- Carries a two-bladed, teetering propeller on a drone's motor. Heights are from its seat on the motor's lid.
- Motor: a 12 mm spigot, 4 mm high. Four M3 threads on a 31 mm circle, under the 0.76 mm lid, are 5.8 mm deep and open below, where screw tips would strike the stator's base. Screws are 10 mm long.
- The yoke rocks on an 8 mm cross pin at 38 mm, 12 degrees each way, and stops on the mast. Its window is 25.4 mm wide across the pin and 28 mm high; its bushes' faces are 14.1 mm apart.
- A 10 mm wide bar lies across the top, at right angles to the pin, underside at 58.5 mm. It must not turn; an M4 screw holds it.
- The pin slides in by hand and must be locked.
- 171 N of thrust, 8 N m, rain. 400 a year.

Teeter travel sets the diameter. At 12 degrees the window's edge comes to 12.7 cos 12 - 14 sin 12 = 9.5 mm from the axis, so the mast is 19 mm across inside the yoke. The 22 mm of its lower part would stop the yoke near 7 degrees. Two flats, 14 mm apart, fit between the bushes and keep the yoke centred along the pin.

Beside the pin hole about 127 mm² remain, so 171 N is only 1.3 MPa. 7075-T6 is chosen for its hardness where the yoke strikes and the pin bears.

The flange is 4 mm thick: with the lid it leaves 5.2 mm of screw in the 5.8 mm thread, and no tip comes through. A slot 1.5 mm deep in the top keys the bar. One M4 thread down the axis takes a set screw on the pin, and the bar's screw above it. The mast is turned, then milled, drilled and reamed in a jig.

The part in build123d (millimetres):

```python
"""Mast."""

import math
from functools import cache
from build123d import *

CLEAR = {2.5: 2.9, 3: 3.4, 4: 4.5, 5: 5.5}
MAST_BOLTS = 31
SHAFT_D = 12
MAST_D, MAST_FLATS, MAST_FLANGE, TEETER_Z, TEETER_D, CAP_W, CAP_KEY = 22, 14, 4, 38, 8, 10, 1.5
MAST_HEAD = 19
YOKE_Z = 14
BUMPER_H = 12
BUMPER_SEAT = 5
BUMPER_SQUEEZE = 0.5
CAP_Z = YOKE_Z - BUMPER_SEAT + BUMPER_H - BUMPER_SQUEEZE
Y = Vector(0, 1, 0)
Z = Vector(0, 0, 1)
LOW = (Align.CENTER, Align.CENTER, Align.MIN)
CUT = Mode.SUBTRACT


def sin(angle):
    return math.sin(math.radians(angle))


def cos(angle):
    return math.cos(math.radians(angle))


def polar(r, angle):
    return r * cos(angle), r * sin(angle)


def circle_of(d, count, start=0):
    return [polar(d / 2, start + k * 360 / count) for k in range(count)]


def level(spots, z):
    return [(x, y, z) for x, y in spots]


def holes(spots, along, d, depth):
    with Locations(*[Plane(spot, z_dir=along) for spot in spots]):
        Cylinder(d / 2, depth, align=LOW, mode=CUT)


def lathe_outline(profile):
    """(radius, height) corners; a third number chamfers that corner."""
    points = []
    for before, point, after in zip(profile[-1:] + profile, profile, profile[1:] + profile[:1]):
        for other in (before, after) if len(point) > 2 else (None,):
            share = point[2] / math.dist(point[:2], other[:2]) if other else 0
            points.append(tuple(point[i] + share * ((other or point)[i] - point[i]) for i in (0, 1)))
    return points


def turned(profile, axis=Axis.Z, mode=Mode.ADD):
    plane = {"Z": lambda r, h: (r, 0, h), "X": lambda r, h: (h, 0, r)}["Z" if axis.direction.Z else "X"]
    revolve(Face(Wire.make_polygon([plane(r, h) for r, h in lathe_outline(profile)])), axis, mode=mode)


def block(xs, ys, zs, mode=Mode.ADD):
    with Locations((sum(xs) / 2, sum(ys) / 2, sum(zs) / 2)):
        Box(abs(xs[1] - xs[0]), abs(ys[1] - ys[0]), abs(zs[1] - zs[0]), mode=mode)


CAP_SEAT = TEETER_Z + CAP_Z
MAST_TOP, HEAD_Z = CAP_SEAT + CAP_KEY, TEETER_Z - YOKE_Z - 3
MAST = [(SHAFT_D / 2, 0, 0.5), (19.5, 0), (19.5, MAST_FLANGE, 0.5), (MAST_D / 2, MAST_FLANGE), (MAST_D / 2, HEAD_Z - (MAST_D - MAST_HEAD) / 2), (MAST_HEAD / 2, HEAD_Z),
        (MAST_HEAD / 2, MAST_TOP, 0.5), (0, MAST_TOP), (0, 18), (SHAFT_D / 2, 18)]


@cache
def make_mast():
    with BuildPart() as piece:
        turned(MAST)
        for side in (-1, 1):
            block((-20, 20), (side * MAST_FLATS / 2, side * 20), (HEAD_Z, MAST_TOP), CUT)
        holes([(0, -20, TEETER_Z)], Y, TEETER_D, 40)
        holes(level(circle_of(MAST_BOLTS, 4, 45), 0), Z, CLEAR[3], MAST_FLANGE)
        block((-20, 20), (-CAP_W / 2 - 0.05, CAP_W / 2 + 0.05), (CAP_SEAT, MAST_TOP), CUT)  # keys the bar
        holes([(0, 0, MAST_TOP)], -Z, 4, MAST_TOP - TEETER_Z)  # for the pin's set screw, and over it the bar's screw
    return piece.part


result = make_mast()
```
